Two inductive switches tell a robot's safety controller whether its lift is down or up. They are fixed; this part rides on the lift plate and is what they sense.

Datum: the lift's axis, and the plate's underside with the lift down.
- Switches: 12 mm in diameter, range 4 mm, facing outward with their faces 89 mm from the axis. Their centres are 116.5 mm and 44.5 mm below the datum face.
- Travel: 60 mm up, with 2 mm of overrun at each end.
- Each switch comes on 1 mm before its end of travel and stays on through the overrun. In between, both are off.
- The plate has a 200 mm central hole. Two M5 threads in its underside lie 114 mm out, 8 mm to one side of the switches' line and 16 mm to the other.
- 300 a year.

The sensed area has to be short, although it hangs far below the plate. So this is an L of 2 mm DC01 sheet with a toe at the bottom. Steel gives an inductive switch its full range. A laser cut and one bend make it, and zinc keeps it from rusting.

The upright stands 92 mm from the axis, inside the plate's hole, and leaves 2 mm to the switch faces, half their range. The toe reaches from 103.5 to 117.5 mm below the plate. At rest it covers the lower switch's centre by 1 mm. After 59 mm of lift its top edge reaches the upper one. The switches are 72 mm apart, so the toe's height is 72 − 60 + 2 × 1 = 14 mm.

Between toe and flange only a 16 mm neck remains, beginning 14 mm to one side of the switches' line, 8 mm clear of their rims. The flange has two 5.5 mm holes.

CAD program (FreeCAD, mm):

```python
"""Lift flag. Only its toe passes the two limit switches."""

import math

import FreeCAD as App
import Part
from FreeCAD import Vector

OVERRUN = 2
LIFT_Z = 223.5
LIFT_FLAG_X = 92
FLAG_TOE = 14
LIMIT_Z = 107
LIFT_FLAG_SCREWS = [(114, -8), (114, 16)]
SHEET_T = 2
CLEAR = {3: 3.4, 4: 4.5, 5: 5.5, 6: 6.6, 8: 9}


def bent_section(path, t, r):
    """The section of a bent sheet in XZ, from the corners of its middle line."""
    (x, bottom), (_, z), (end, _) = path
    left, right = x - t / 2, x + t / 2
    top, under = z + t / 2, z - t / 2
    # centre of the bend
    cx, cz = right + r, under - r

    def bend(radius):
        d = radius * math.sqrt(0.5)
        return Part.Arc(
            Vector(cx - radius, 0, cz),
            Vector(cx - d, 0, cz + d),
            Vector(cx, 0, cz + radius),
        ).toShape()

    def line(a, b):
        return Part.LineSegment(Vector(a[0], 0, a[1]), Vector(b[0], 0, b[1])).toShape()

    return Part.Face(Part.Wire([
        line((left, bottom), (left, cz)),
        bend(r + t),
        line((cx, top), (end, top)),
        line((end, top), (end, under)),
        line((end, under), (cx, under)),
        bend(r),
        line((right, cz), (right, bottom)),
        line((right, bottom), (left, bottom)),
    ]))


FLAG_DROP = LIFT_Z - LIMIT_Z + OVERRUN / 2
LIFT_FLAG_PATH = [(LIFT_FLAG_X, -FLAG_DROP), (LIFT_FLAG_X, -SHEET_T / 2), (LIFT_FLAG_X + 31, -SHEET_T / 2)]

# The sheet runs from y = -18 to y = 30
section = bent_section(LIFT_FLAG_PATH, SHEET_T, SHEET_T).translated(Vector(0, -18, 0))
flag = section.extrude(Vector(0, 18 + 30, 0))

# Clearance above the toe
notch_height = FLAG_DROP - FLAG_TOE - 14
notch = Part.makeBox(10, 40, notch_height, Vector(LIFT_FLAG_X - 5, 14 - 40, -14 - notch_height))

# Screw holes, through the top flange
holes = [
    Part.makeCylinder(CLEAR[5] / 2, SHEET_T + 2, Vector(x, y, -SHEET_T - 1))
    for x, y in LIFT_FLAG_SCREWS
]

result = flag.cut([notch] + holes).removeSplitter()
Part.show(result)
```
